Please design the pivot pin for a robot's ankle. Two pins, one from each side, join the shin's fork to a cross-shaped block, and the foot pitches about them. Yearly need: 400.

Measured outward from the centre of the cross, along the pin's axis:
- A second pivot crosses at right angles in a 14 mm bore, so nothing may come closer than 7 mm.
- The cross ends at 21.9 mm. Its bore for you is made to suit, with a 0.5 mm chamfer at its mouth. The cross is 22 mm high, but its edges are rounded to 4 mm, which leaves an end face 14 mm high.
- The fork's cheek runs from 23 to 32 mm. It holds a plain bush of 12 mm bore and 8 mm length, starting at 23 mm, with its 1 mm flange toward the cross.

The pin is fixed in the cross and turns in the bush, over 100° of pitch. It carries up to 3.3 kN across its axis. It is fitted from outside, through the bush, and must come out the same way for service.

The pin passes through the bush before it reaches its seat, so the seat must be smaller than the journal. I take 10 mm for the seat and 11.975 mm for the journal: the seat slides through without scoring the lining, and the step between them stops the pin on the face of the cross.

An 11 mm seat would be stronger, but it gives no real stop. Its step is 0.485 mm high, and the 0.5 mm chamfer at the bore's mouth leaves it a ring only 0.0025 mm wide, so the pin could be pressed on until its head rubs on the fork. With 10 mm the step is 0.985 mm high and the ring 0.5 mm wide. The bore in the cross is 9.97 mm to suit.

The load acts 5.1 mm outside that face, so the seat sees 3,300 × 5.1 / 98.2 = 171 MPa. That is a third more than at 11 mm, but under a fifth of the 900 MPa or so at which the hardened steel yields. The bush bears 3,300 / (12 × 8) = 34 MPa. The steel is 42CrMo4, turned, hardened and ground; the hard surface is for the running journal.

The seat is 14.4 mm long and ends 7.5 mm from the centre, clear of the crossing bore. It is pressed in by about 0.035 mm.

A press fit needs a way out. The 21 mm head has an M6 thread for a puller, 10 mm deep, which ends before the loaded step. With the step against the cross, the head stands 0.2 mm off the fork, so it does not rub.

The model, in CadQuery:

```python
"""Ankle pin. Its shoulder stops on the cross, outside the chamfer of the bore there. The thread in its head takes a puller.
z runs outward from the pin's inner end, which lies 7.5 mm from the centre of the cross."""

import cadquery as cq

SLIM_OVER = 0.005
F7 = {12: 11.975, 16: 15.97, 20: 19.97}  # journal diameter for each bush bore
FORK_X = (23, 32)
CROSS = (22, 13, 11)
ANKLE_PIN_X = 7.5
PIN_SEATS = (10, 13)  # the first is this pin's seat, so much smaller than its journal that the step reaches past the cross's 0.5 mm chamfer; the second is not used here
stock = 0

seat, journal, shoulder, grip = PIN_SEATS[0] + SLIM_OVER + stock, F7[12] + stock, CROSS[0] - 0.1 - ANKLE_PIN_X, FORK_X[1] + 0.2 - ANKLE_PIN_X
pin = (
    cq.Workplane("XY")
    .circle(seat / 2)
    .extrude(shoulder)
    .faces("<Z")
    .edges()
    .chamfer(0.5)
    .faces(">Z")
    .workplane()
    .circle(journal / 2)
    .extrude(grip - shoulder)
    .faces(">Z")
    .workplane()
    .circle(21 / 2)
    .extrude(3)
    .faces(">Z")
    .edges()
    .chamfer(0.8)
    .faces(">Z")
    .workplane()
    .hole(6, 10)
)

result = pin
```
